This is the right-hand shell of a pellet implant gun: half its pistol grip, and the frame for its mechanism. Datum in mm: needle axis y = 0, seam z = 0, x forward, y up.

- Left shell: meets the seam; inner wall at z −8. Its M3 screws reach z 6 at (91, 7.4), (103.4, −12.4), (10, −95).
- Pins, 12 long, centred on the seam: 3 diameter at (80.7, −15.8) for the trigger, 4 at (39, −58.5) for the lever.
- Lever: 2 thick, middle at z 0.3.
- Trigger: 12 thick, 5.6 at its pin; swings back 15°. A notch 12 wide in its rear edge leaves room for a 7 diameter boss round the lever pin.
- Slider: 15.4 wide, 6 high, on the needle axis; travels between x 24.9 and 99.1.
- Cartridge holder: round shank, 9 diameter at x 116.2, 8.4 at 99.1; 3 thick tongue left of the seam. Its plate starts at x 115.4.
- Return spring: 0.9 wire hook at (0.5, −92), z −4.7, pulling 28 N.

The lever pin takes 250 N, shared by both shells. Wet gloves, disinfectant. 10,000 a year.

The shell needs many accurate seats in one piece, a hard wet-proof skin and a low price at 10,000 a year. I die cast it in zinc with 2 mm walls, drill the pin and screw holes in one jig, and chrome it.

Everything is drafted from the seam, so no slides are needed. Two rails 6.6 mm apart guide the 6 mm slider, and a rib between their rear ends stops it at x 24.9. The lever's boss and a long rib end at z 1.55, 0.25 mm from the lever's face. Pin holes are 0.1 mm over size and blind.

The spring's post crosses the seam to z −7.4. That leaves 0.6 mm to the left wall, less than the 0.9 mm wire, so the hook can't slip off. Crush ribs stand 0.04 mm into the holder's shank and take up casting tolerance when the screws close. The M3 threads are 6.8 mm deep for 6 mm of screw. A chequered panel gives wet gloves a hold.

The model, in CadQuery:

```python
"""Right half."""

import cadquery as cq
from math import acos, atan2, cos, degrees, dist, hypot, radians, sin, sqrt, tan

HALF, WALL, EDGE_R, ROOT_R, DRAFT = 10, 2, 5.5, 0.4, 2
TOP, UNDER, NOSE = 9.5, -18.4, 114.8
TAIL_CENTRE, TAIL_R, TAIL_EDGE_R = (28.7, -1.5), 30, 2.2
OUTLINE = [(-8, TOP, 0), (-8, -9, 0), (28.2, -18, 14.5), (-6, -85.3, 40), (-6, -104.3, 6),
           (31.6, -112.6, 6), (77.6, UNDER, 1.5), (NOSE - 2, UNDER, 0), (NOSE - 2, TOP, 0)]  # x, y, corner radius
GRIP_OPENING = [(68, -15), (24, -102.6), (42, -108.5), (86, -22), (80, -19), (80, -15)]
BEAD_LENGTH, BEAD_RISE, NOSE_WALL = 6, 0.7, 3
PANEL = [(70.9, -13.6, 0), (24.5, -13.6, 0), (33.4, -27.5, 17), (1.9, -89, 26), (1.8, -100.2, 0), (26.8, -105.4, 0)]
PANEL_DEPTH, PANEL_BORDER, DIAMOND = 0.3, 0.6, (2.4, 1.2, 0.26)
DATE_AT, DATE_D, DATE_DOTS_D, DATE_POINTER = (48.3, -5.7), 9, 10.8, 150
LUG_D, BOSS_D = 8.4, 6
TOP_SCREW, NOSE_SCREW = (91, 7.4), (103.4, -12.4)
GRIP_SCREW = (10, -95)
SCREWS = [TOP_SCREW, NOSE_SCREW, GRIP_SCREW]
SCREW_D = 3
TAP_DRILL = 2.5
TAP_DEPTH = 6.8
TAP_DRILL_DEPTH = 7.6
RAIL_Z, RAIL_T, SADDLE_T = 4.6, 1.5, 2
GUIDE_FROM, GUIDE_TO, GUIDE_Y = 14, 75, -14.5  # ribs that keep the lever's long arm in its plane
POST_AT, POST_D, POST_PIN_D, POST_END = (0.5, -92), 4.2, 3, -7.4  # the return spring's anchor
SEAT_PLAY, CRUSH_RIB_D, CRUSH_RIBS, CRUSH = 0.15, 1.2, (-35, 35), 0.04  # the screws draw ribs and pads into the holder's shank and tongue
PAD_D = 5.4
PIVOT, PIVOT_D, EYE_D, PIVOT_BOSS_TOP = (80.7, -15.8), 3, 7.8, 8.5
TRIGGER_HALF, TONGUE_HALF, SIDE_PLAY, SQUEEZE = 6, 2.8, 0.25, 15
DRIVE_AT = (-28, -68.8)
FULCRUM, FULCRUM_D, FULCRUM_BOSS_D, PIN_LENGTH = (39, -58.5), 4, 7, 12
PIN_PLAY = 0.1
LEVER_T, LONG_ARM, SHORT_ARM, SHORT_ARM_ANGLE = 2, 61, 19.2, 152.5
LEVER_Z, SPRING_Z = 0.3, -4.7  # their middles: the links lie right of the lever, the return spring left of it
LOWER_LINK = 15.5
UPPER_LINK = 18
SLIDER_BACK = 4
SLIDER_FRONT = 10
SLIDER_HALF = 7.7
SLIDER_H = 6
SPRING_WIRE = 0.9
HOLDER_X = 116.2
SHANK_D = 9
SHANK_DRAFT = 1


def slope(angle):
    return tan(radians(angle))


def polar(length, angle, start=(0, 0)):
    return (start[0] + length * cos(radians(angle)), start[1] + length * sin(radians(angle)))


def heading(a, b):
    return degrees(atan2(b[1] - a[1], b[0] - a[0]))


def turned(point, angle, origin=(0, 0)):
    return polar(hypot(*point), heading((0, 0), point) + angle, origin)


def linkage(squeeze):
    """The lever's heading and the four joints (drive pin, lower rivet, upper rivet, slider pin) at a trigger angle."""
    drive = turned(DRIVE_AT, -squeeze, PIVOT)
    span = dist(drive, FULCRUM)
    short = heading(FULCRUM, drive) - degrees(acos((span**2 + SHORT_ARM**2 - LOWER_LINK**2) / (2 * span * SHORT_ARM)))
    lever = (short - SHORT_ARM_ANGLE) % 360
    tip = polar(LONG_ARM, lever, FULCRUM)
    return lever, drive, polar(SHORT_ARM, short, FULCRUM), tip, (tip[0] + sqrt(UPPER_LINK**2 - tip[1] ** 2), 0)


SLIDER_AT = linkage(0)[-1]
STROKE = linkage(SQUEEZE)[-1][0] - SLIDER_AT[0]
REST_STOP, SHANK_END = SLIDER_AT[0] - SLIDER_BACK, SLIDER_AT[0] + STROKE + SLIDER_FRONT
SHANK_LENGTH = HOLDER_X - SHANK_END


def vertex(point):
    return cq.Vertex.makeVertex(*point.toTuple())


def outline(corners):
    """A closed wire from corners (x, y, radius)."""
    face = cq.Face.makeFromWires(cq.Wire.makePolygon([cq.Vector(x, y, 0) for x, y, _ in corners], close=True))
    for x, y, radius in corners:
        if radius:
            corner = min(face.Vertices(), key=lambda v: (v.Center() - cq.Vector(x, y, 0)).Length)
            face = face.fillet2D(radius, [corner])
    return face.outerWire()


def new_edges(body, *parts):
    """The edges of a body that none of its parts had: where the parts meet."""
    old = cq.Compound.makeCompound([edge for part in parts for edge in part.edges().vals()])
    return body.edges().filter(lambda e: old.distance(vertex(e.positionAt(0.5))) > 0.001)


def slab(inset):
    """Barrel and grip with their rounded edge, set in by `inset`, and long at the tail."""
    wire = outline(OUTLINE)
    if inset:
        wire = wire.offset2D(-inset, "intersection")[0]
    return (
        cq.Workplane("XY")
        .add(wire)
        .toPending()
        .extrude(HALF - inset, taper=DRAFT)
        .faces(">Z")
        .edges("not (<X or >X)")
        .fillet(EDGE_R - inset)
    )


def barrel_section(x, grow):
    """The barrel's cross-section at x, leaning back for draft."""
    lean = (HALF + grow) * slope(DRAFT)
    high, low, side, radius = TOP + grow, UNDER - grow, HALF + grow, EDGE_R + grow
    wire = outline([(low, 0, 0), (high, 0, 0), (high - lean, side, radius), (low + lean, side, radius)])
    return wire.moved(cq.Location(cq.Plane((x, 0, 0), (0, 1, 0), (1, 0, 0))))


def tail_cut(inset):
    """What lies behind the slightly domed tail."""
    radius, height = TAIL_R - inset, HALF + 1
    dome = cq.Solid.makeCone(radius, radius - height * slope(DRAFT), height, cq.Vector(*TAIL_CENTRE, 0))
    return cq.Workplane("XY").box(18, 32, height, centered=(True, True, False)).cut(dome)


def nose_cut(x, draft):
    """What lies in front of a drafted plane at x."""
    return cq.Workplane(cq.Plane((x, 0, 0), (0, 1, 0), (1, 0, slope(draft)))).rect(100, 100).extrude(20)


def body_outside():
    """The outside that both halves share, on the right of the seam."""
    body = slab(0).cut(tail_cut(0))
    body = body.faces("%CONE").faces(">Y").edges("not <Z").fillet(TAIL_EDGE_R)
    sections = [barrel_section(NOSE - BEAD_LENGTH, -0.3), barrel_section(NOSE - 1.5, BEAD_RISE), barrel_section(NOSE + 0.1, -0.4)]
    body = body.union(cq.Workplane(obj=cq.Solid.makeLoft(sections, True))).cut(nose_cut(NOSE, DRAFT / 3))
    lug = (
        cq.Workplane("XY", origin=(TOP_SCREW[0], TOP_SCREW[1] - 2, 0))
        .slot2D(4 + LUG_D, LUG_D, 90)
        .extrude(HALF, taper=DRAFT / 2)
    )
    eye = cq.Workplane("XY", origin=(*PIVOT, 0)).circle(EYE_D / 2 + 0.1).extrude(PIVOT_BOSS_TOP, taper=DRAFT / 2)
    return (
        body.union(lug)
        .union(eye)
        .edges("%CIRCLE")
        .filter(lambda e: abs(e.arcCenter().z - PIVOT_BOSS_TOP) < 0.01)
        .fillet(0.5)
    )


def boss(at, diameter, face):
    """A drafted boss from the wall down to the height `face`."""
    height = HALF - 1 - face
    cone = cq.Solid.makeCone(diameter / 2, diameter / 2 + height * slope(DRAFT), height, cq.Vector(*at, face))
    return cq.Workplane(obj=cone)


def nose_boss():
    """The nose screw's boss, run into the barrel's lower wall."""
    height = HALF - 1
    root_d = BOSS_D + 2 * height * slope(DRAFT)
    return (
        cq.Workplane("XY", origin=(NOSE_SCREW[0], NOSE_SCREW[1] - BOSS_D / 2, 0))
        .slot2D(BOSS_D + BOSS_D, BOSS_D, 90)
        .workplane(offset=height)
        .slot2D(BOSS_D + root_d, root_d, 90)
        .loft(ruled=True)
    )


def rib(x0, x1, y0, y1, face):
    """A drafted rib from the wall down to the height `face`, where it has the given sizes."""
    height = HALF - face
    grow = height * slope(DRAFT)
    wedge = cq.Solid.makeWedge(x1 - x0, height, y1 - y0, -grow, -grow, x1 - x0 + grow, y1 - y0 + grow)
    return cq.Workplane(obj=wedge).rotate((0, 0, 0), (1, 0, 0), 90).translate((x0, y1, face))


def track():
    """Two rails for the slider, and the rest stop between their rear ends."""
    side, rear = SLIDER_H / 2 + 0.3, REST_STOP - RAIL_T
    stop = REST_STOP - (SLIDER_HALF - RAIL_Z) * slope(DRAFT)
    return [rib(rear, SHANK_END + 1, y, y + RAIL_T, RAIL_Z) for y in (side, -side - RAIL_T)] + [rib(rear, stop, -side - 1, side + 1, RAIL_Z)]


def rooted(features):
    """Ribs or bosses on a sheet of wall, with a fillet at their roots, save for the track's rear end."""
    sheet = cq.Workplane("XY", origin=(0, 0, HALF - WALL)).box(300, 300, WALL + 1, centered=(True, True, False))
    body = sheet
    for feature in features:
        body = body.union(feature)
    roots = new_edges(body, sheet, *features)
    return roots.filter(lambda e: abs(e.Center().x - (REST_STOP - RAIL_T)) > 0.5).fillet(ROOT_R)


def spring_post():
    """The return spring's anchor crosses from the right half; its hook lies between a shoulder and the left wall."""
    return boss(POST_AT, POST_D, SPRING_Z + SPRING_WIRE / 2 + 0.2).union(boss(POST_AT, POST_PIN_D, POST_END))


def shank(play=0):
    """The holder's tapered shank, in the gun's frame."""
    r = SHANK_D / 2 + play
    return (
        cq.Workplane("XY")
        .polyline([(SHANK_END, 0), (HOLDER_X, 0), (HOLDER_X, r), (SHANK_END, r - SHANK_LENGTH * slope(SHANK_DRAFT))])
        .close()
        .revolve(360, (0, 0, 0), (1, 0, 0))
    )


def shank_seat():
    """The room for the shank, less the crush ribs that grip it."""
    seat = shank(SEAT_PLAY)
    crush_rib = (
        cq.Workplane("XY")
        .cylinder(3 * SHANK_LENGTH, CRUSH_RIB_D / 2)
        .rotate((0, 0, 0), (0, 1, 0), 90 - SHANK_DRAFT)
        .translate((HOLDER_X, 0, (SHANK_D + CRUSH_RIB_D) / 2 - CRUSH))
    )
    for angle in CRUSH_RIBS:
        seat = seat.cut(crush_rib.rotate((0, 0, 0), (1, 0, 0), angle))
    return seat


def tongue_pad():
    """The end of the nose screw's boss, which follows the tongue's draft and clamps it."""
    face = -(HOLDER_X - NOSE_SCREW[0]) * slope(SHANK_DRAFT) - CRUSH
    return (
        cq.Workplane(obj=cq.Solid.makeCone(PAD_D / 2, PAD_D / 2 + 0.1, 1))
        .rotate((0, 0, 0), (0, 1, 0), -SHANK_DRAFT)
        .translate((*NOSE_SCREW, face))
    )


def body_room():
    """The hollow of a half, around its rails, bosses and saddles."""
    room = slab(WALL).cut(tail_cut(WALL)).cut(nose_cut(NOSE - NOSE_WALL - 1.2, DRAFT))
    ends = room.faces("%CONE").faces(">Y").add(room.faces(">X"))
    room = ends.edges().filter(lambda e: e.Center().z > 0.1).fillet(ROOT_R)
    # The shank's saddle and the barrel's screw bosses
    saddle = rib(SHANK_END + 0.6, SHANK_END + 0.6 + SADDLE_T, UNDER, TOP, 0)
    for feature in (saddle.union(nose_boss()), boss(TOP_SCREW, BOSS_D, 0)):
        roots = new_edges(room.cut(feature), room, feature)
        room = roots.filter(lambda e: e.Center().z > 0.1).fillet(ROOT_R)
    # Opening for the trigger, down the front of the grip
    room = room.union(cq.Workplane("XY").polyline(GRIP_OPENING).close().extrude(TRIGGER_HALF + SIDE_PLAY, taper=DRAFT))
    beside_lever = LEVER_T / 2 + SIDE_PLAY + LEVER_Z
    room = room.cut(rooted([*track(), rib(GUIDE_FROM, GUIDE_TO, GUIDE_Y, GUIDE_Y + RAIL_T, beside_lever)]))
    room = room.cut(rooted([boss(FULCRUM, FULCRUM_BOSS_D, beside_lever), boss(GRIP_SCREW, BOSS_D, 0), spring_post()]))
    room = room.cut(boss(PIVOT, EYE_D - 0.6, 0))
    eye_room = cq.Workplane("XY", origin=(*PIVOT, 0)).circle(EYE_D / 2 + 1.2).extrude(TONGUE_HALF + SIDE_PLAY, taper=DRAFT)
    return room.union(eye_room).union(shank_seat())


def closest(wire, point):
    """The place on a wire of lines and arcs that is closest to a point."""
    places = []
    for edge in wire.Edges():
        if edge.geomType() == "LINE":
            start = edge.startPoint()
            along = edge.endPoint() - start
            places.append(start + along * min(1, max(0, (point - start).dot(along) / along.dot(along))))
        else:
            centre = edge.arcCenter()
            place = centre + (point - centre).normalized() * edge.radius()
            if edge.distance(vertex(place)) < 1e-5:
                places.append(place)
    return min(places, key=lambda place: (place - point).Length)


def chequered(part):
    """Stitches the grip's diamonds into the floor of the panel's recess."""
    level = HALF - PANEL_DEPTH
    floor = max((f for f in part.faces("|Z").vals() if abs(f.Center().z - level) < 0.01), key=lambda f: f.Area())
    border = outline(PANEL).offset2D(-PANEL_BORDER, "intersection")[0]
    field = cq.Face.makeFromWires(border)

    def grid(i, j):
        return cq.Vector(i * DIAMOND[0] / 2, -j * DIAMOND[1] / 2, 0)

    def fits(i, j):
        peak = vertex(grid(i, j))
        return field.distance(peak) < 1e-6 and border.distance(peak) > 0.4

    cells = [(i, j) for i in range(60) for j in range(180) if (i + j) % 2 and fits(i, j)]
    steps = [(1, 0), (0, -1), (-1, 0), (0, 1), (1, 0)]
    sides = {((i + a, j + b), (i + c, j + d)): (i, j) for i, j in cells for (a, b), (c, d) in zip(steps, steps[1:])}
    rim = [(p, q) for p, q in sides if (q, p) not in sides]
    # The outermost diamonds run out to the border
    node = {p: grid(*p) for p, _ in sides} | {p: closest(border, grid(*p)) * 0.85 + grid(*p) * 0.15 for p, _ in rim}
    node = {p: at + cq.Vector(0, 0, level) for p, at in node.items()}
    facets = [
        cq.Face.makeFromWires(
            cq.Wire.makePolygon([node[p], node[q], grid(*peak) + cq.Vector(0, 0, level + DIAMOND[2])], close=True)
        )
        for (p, q), peak in sides.items()
    ]
    loops = sorted(cq.Wire.combine([cq.Edge.makeLine(node[p], node[q]) for p, q in rim]), key=lambda w: w.Length())
    margin = floor.cut(cq.Face.makeFromWires(loops[-1], loops[:-1]))
    others = [f for f in part.faces().vals() if not f.isSame(floor)]
    return cq.Solid.makeSolid(cq.Shell.makeShell([*others, *margin.Faces(), *facets]))


def half_skin():
    """The outside of one half, with the panel's recess."""
    recess = cq.Workplane("XY").add(outline(PANEL)).toPending().extrude(PANEL_DEPTH).translate((0, 0, HALF - PANEL_DEPTH))
    # Date wheel: a die insert with a pointer, ringed by twelve month dots
    wheel = cq.Solid.makeCone(DATE_D / 2 - 0.2, DATE_D / 2 + 0.2, 0.5, cq.Vector(*DATE_AT, HALF - 0.25))
    dot = cq.Solid.makeCone(0.2, 0.7, 0.6)
    dots = (
        cq.Workplane("XY", origin=(*DATE_AT, HALF - 0.3))
        .polarArray(DATE_DOTS_D / 2, 0, 360, 12)
        .eachpoint(lambda loc: dot.moved(loc), True)
    )
    pointer = (
        cq.Workplane("XY", origin=(*polar(DATE_D / 3, DATE_POINTER, DATE_AT), HALF - 0.25))
        .slot2D(2.2, 0.7, DATE_POINTER)
        .extrude(0.2, taper=20)
    )
    return body_outside().cut(recess).cut(wheel).cut(dots).union(pointer)


def drilled(diameter, depth):
    """A blind hole with its drill point, from z = 0 up."""
    return (
        cq.Workplane("XZ")
        .polyline([(0, 0), (diameter / 2, 0), (diameter / 2, depth), (0, depth + diameter / 2 / slope(59))])
        .close()
        .revolve(360, (0, 0, 0), (0, 1, 0))
    )


PIN_HOLES = [(PIVOT, PIVOT_D + PIN_PLAY), (FULCRUM, FULCRUM_D + PIN_PLAY)]
PIN_DEPTH = PIN_LENGTH / 2 + 0.2

part = half_skin().cut(body_room()).union(spring_post()).union(tongue_pad())
for at, diameter in PIN_HOLES:
    part = part.cut(drilled(diameter, PIN_DEPTH).translate((*at, 0)))
for at in SCREWS:
    part = part.cut(drilled(TAP_DRILL, TAP_DRILL_DEPTH).translate((*at, 0)))
    part = part.cut(cq.Workplane("XY").cylinder(2 * TAP_DEPTH, SCREW_D / 2).translate((*at, 0)))

result = cq.Workplane(obj=chequered(part))
```
